When a live 200 A plug is pulled, an arc follows its copper pin out of the bushing. This part extends the pin and helps to put the arc out.
- Datum: x = 0 at the copper pin's end face, 12.7 mm across; plus is outwards.
- Glass-fibre rod on the axis: 7 mm across, standing out to x = 45, with 2.8 mm cross holes at x = 24 and 36. It carries the follower.
- Bushing: a close bore made for a 12.7 mm pin.
- The plug's mouth is at x = 27. A worker about 2 m away must see the tip and aim it into the bushing.
- It must stay on the rod in every pull, and stand repeated short arcs.
- 50,000 a year.

The material has to help fight the arc. Acetal gives off gas when an arc touches it, and the gas cools the arc in the narrow bore. It also moulds fast and slides well.

The follower keeps the copper's 12.7 mm, so there is no step to catch and little room for the arc. It is 48 mm long and shows about 21 mm beyond the plug's mouth, enough to aim by. Over the last 8 mm it narrows to an 8 mm tip with a rounded edge, which finds the bore when the stick is a little off.

It is injected straight over the rod. The wall is 2.85 mm along the straight part, thin enough to cool evenly, and 3 mm of acetal covers the rod's end. Plastic fills the two cross holes and forms pegs, so the follower holds without relying on a bond to the glass fibre.

The model, in OpenSCAD:

```openscad
// Arc follower. Here the copper pin's end face is at x = PROBE_END_X = -98.75, and the tip points to minus x:
// a place x in the brief is PROBE_END_X - x here.

$fn = 96;

LUG_FLATS = 10.5;
PROBE_D = 12.7;  // half-inch contact, IEEE 386
PROBE_LENGTH = 93.5;
FOLLOWER_LENGTH = 48;
SHOULDER_X = -LUG_FLATS / 2;
PROBE_END_X = SHOULDER_X - PROBE_LENGTH;
TIP_X = PROBE_END_X - FOLLOWER_LENGTH;
TIP_D = 8;
TIP_LENGTH = 8;
ROD_D = 7;
ROD_SEAT = 19;
ROD_REACH = 45;
PIN_X = PROBE_END_X + 8;
ROD_CROSS_HOLE = 2.8;  // the rod's third hole, at PIN_X, lies inside the copper pin, clear of the follower
KEY_XS = [PROBE_END_X - 24, PROBE_END_X - 36];  // the follower flows through two holes in the rod

ARC_STEPS = 12;
eps = 0.01;

function unit(v) = v / norm(v);

// The arc of radius r that rounds corner p between its neighbours a and b.
function arc(a, p, b, r) =
    let (
        u = unit(a - p),
        v = unit(b - p),
        angle = acos(u * v),
        centre = p + unit(u + v) * r / sin(angle / 2),
        start = p + u * r / tan(angle / 2) - centre,
        from = atan2(start.y, start.x),
        sweep = sign(u.y * v.x - u.x * v.y) * (180 - angle)
    )
    [for (i = [0 : ARC_STEPS])
        let (t = from + sweep * i / ARC_STEPS)
        centre + r * [cos(t), sin(t)]];

// The points of an outline through corners [x, z]; a third number rounds that corner.
function outline(corners) =
    let (n = len(corners), points = [for (c = corners) [c[0], c[1]]])
    [for (i = [0 : n - 1])
        each len(corners[i]) == 3
            ? arc(points[(i + n - 1) % n], points[i], points[(i + 1) % n], corners[i][2])
            : [points[i]]];

module revolve_x(points) {
    rotate([0, 90, 0])
        rotate_extrude()
            polygon([for (p = points) [p.y, p.x]]);
}

module rod() {
    difference() {
        translate([PROBE_END_X - ROD_REACH, 0, 0])
            rotate([0, 90, 0])
                cylinder(d = ROD_D, h = ROD_REACH + ROD_SEAT);
        for (x = concat([PIN_X], KEY_XS))
            translate([x, 0, 0])
                cylinder(d = ROD_CROSS_HOLE, h = ROD_D + 2 * eps, center = true);
    }
}

difference() {
    revolve_x(outline([
        [TIP_X, 0],
        [TIP_X, TIP_D / 2, 1.5],
        [TIP_X + TIP_LENGTH, PROBE_D / 2, 10],
        [PROBE_END_X, PROBE_D / 2],
        [PROBE_END_X, 0]
    ]));
    rod();
}
```
